Steering rods on some model cars fasten to the servo with a 2.6 mm screw, 12 or 17 mm from the shaft, and may leave on any of three sides, 90° apart. Design the horn that connects them.

It pushes onto a nylon spline: 25 teeth, 5.9 mm over the crests, 5.4 at the roots, 4.5 mm of it standing clear of the case. A 2.6 × 6.5 screw with a head 4.94 across and 2.16 high goes into the shaft's end and must engage at least 5 mm there.

The servo stalls at 0.59 N m. There should be no play on the spline, yet the owner fits the horn by hand. It will meet crashes, mud and water. One goes in each bag, 200,000 a year.

Three equal arms, 12 mm wide and 2.5 thick, reach 21 mm and carry 2.7 mm holes at 12 and 17. The worst bending is at the hub: 35 N at the outer hole, 12.3 mm away, gives 7 MPa. That leaves room for unfilled PA6, which takes a crash better than a stiffer filled grade.

The hub is about 9.2 across, with 1.6 mm of wall round a socket 4 deep. The socket tapers from the spline's own size at the mouth to 0.04 tight at the floor, so it starts by hand and ends without play. A lead-in helps it find the teeth.

To give the screw 5.2 mm in the shaft, only 1.3 mm of floor lies under its head, which sits in a recess 1.2 deep.

The horn is injection moulded. Hub, socket and six shallow ejector pads are on the core side, so the outer face stays clean.

CAD program (FreeCAD, mm):

```python
"""T horn. Three arms; the flat outer face lies on z = 0 and the spline socket opens upward."""

import FreeCAD as App
import Part
from FreeCAD import Vector
from math import radians, tan

DRAFT = 0.5
LEAD_IN = 0.3
SPLINE_D = 5.9
SPLINE_ROOT_D = 5.4
SPLINE_TEETH = 25
HORN_SCREW_D = 2.6
HORN_SCREW_L = 6.5
HORN_REACH, HORN_W, HORN_T, HORN_HUB_D, HORN_H = 21.0, 12.0, 2.5, 9.2, 6.5
HORN_HOLES, HORN_HOLE_D, HORN_MARK_AT, HORN_MARK_D = (12.0, 17.0), 2.7, (16.0, 3.7), 3.0
SOCKET_DEPTH, MOUTH_PLAY, FLOOR_PLAY = 4.0, 0.0, -0.04  # the socket tapers, for a snug push on the spline
SOCKET_FLOOR = HORN_SCREW_L - 2 * HORN_SCREW_D  # the screw's head is sunk, so that it engages two diameters
HORN_RECESS = HORN_H - SOCKET_DEPTH - SOCKET_FLOOR
ARM_ANGLES = (0, 90, 180)


def turned(point, angle):
    """The point, turned about the z axis."""
    return App.Rotation(Vector(0, 0, 1), angle).multVec(point)


def drafted_pin(d, length):
    """The room of a core pin: d at its tip, widest at z = 0, with a lead-in there."""
    mouth = d / 2 + length * tan(radians(DRAFT))
    points = [(0, 0), (mouth + LEAD_IN / 2, 0), (mouth, LEAD_IN), (d / 2, length), (0, length), (0, 0)]
    profile = Part.Face(Part.makePolygon([Vector(x, 0, z) for x, z in points]))
    return profile.revolve(Vector(0, 0, 0), Vector(0, 0, 1), 360)


def spline_outline(z, play=0.0):
    """The 25-tooth servo spline, with round crests and roots."""
    step, mid_r = 360 / SPLINE_TEETH, (SPLINE_D + SPLINE_ROOT_D) / 4 + play / 2
    edges = []
    for k in range(SPLINE_TEETH):
        for d, angle in ((SPLINE_D, k * step), (SPLINE_ROOT_D, (k + 0.5) * step)):
            points = [turned(Vector(r, 0, z), angle + turn) for r, turn in ((mid_r, -step / 4), ((d + play) / 2, 0), (mid_r, step / 4))]
            edges.append(Part.Arc(*points).toShape())
    return Part.Wire(edges)


def spline_socket():
    """A horn's socket, with a lead-in at z = 0."""
    outlines = [spline_outline(z, play) for z, play in ((0, MOUTH_PLAY), (SOCKET_DEPTH, FLOOR_PLAY))]
    socket = Part.makeLoft(outlines, True, True)
    lead_in = Part.makeCone(SPLINE_D / 2 + LEAD_IN / 2, SPLINE_ROOT_D / 2 - LEAD_IN / 2, 2 * LEAD_IN)
    return socket.fuse(lead_in).removeSplitter()


def horn_outline():
    """Three round-ended arms, along -x, +x and +y."""
    w = HORN_W / 2
    c = HORN_REACH - w
    return Part.Wire([
        Part.makeLine(Vector(-c, -w, 0), Vector(c, -w, 0)),
        Part.Arc(Vector(c, -w, 0), Vector(HORN_REACH, 0, 0), Vector(c, w, 0)).toShape(),
        Part.makeLine(Vector(c, w, 0), Vector(w, w, 0)),
        Part.makeLine(Vector(w, w, 0), Vector(w, c, 0)),
        Part.Arc(Vector(w, c, 0), Vector(0, HORN_REACH, 0), Vector(-w, c, 0)).toShape(),
        Part.makeLine(Vector(-w, c, 0), Vector(-w, w, 0)),
        Part.makeLine(Vector(-w, w, 0), Vector(-c, w, 0)),
        Part.Arc(Vector(-c, w, 0), Vector(-HORN_REACH, 0, 0), Vector(-c, -w, 0)).toShape(),
    ])


horn = Part.Face(horn_outline()).extrude(Vector(0, 0, HORN_T))
horn = horn.makeFillet(0.4, [e for e in horn.Edges if e.BoundBox.ZMax < 0.01])

holes = [Part.makeCylinder(HORN_HOLE_D / 2, HORN_T)]
for r in HORN_HOLES:
    for angle in ARM_ANGLES:
        holes.append(Part.makeCylinder(HORN_HOLE_D / 2, HORN_T, turned(Vector(r, 0, 0), angle)))
horn = horn.cut(holes)

hub = Part.makeCone(HORN_HUB_D / 2 + 0.1, HORN_HUB_D / 2, HORN_H - HORN_T, Vector(0, 0, HORN_T))
horn = horn.fuse(hub).removeSplitter()

socket = spline_socket().rotated(Vector(0, 0, 0), Vector(1, 0, 0), 180).translated(Vector(0, 0, HORN_H))
horn = horn.cut(socket)
horn = horn.cut(drafted_pin(SPLINE_D, HORN_RECESS))

# ejector pads
pads = []
for angle in ARM_ANGLES:
    for side in (-1, 1):
        centre = turned(Vector(HORN_MARK_AT[0], side * HORN_MARK_AT[1], HORN_T - 0.1), angle)
        pads.append(Part.makeCylinder(HORN_MARK_D / 2, 0.1, centre))
horn = horn.cut(pads)

result = horn.removeSplitter()
Part.show(result)
```
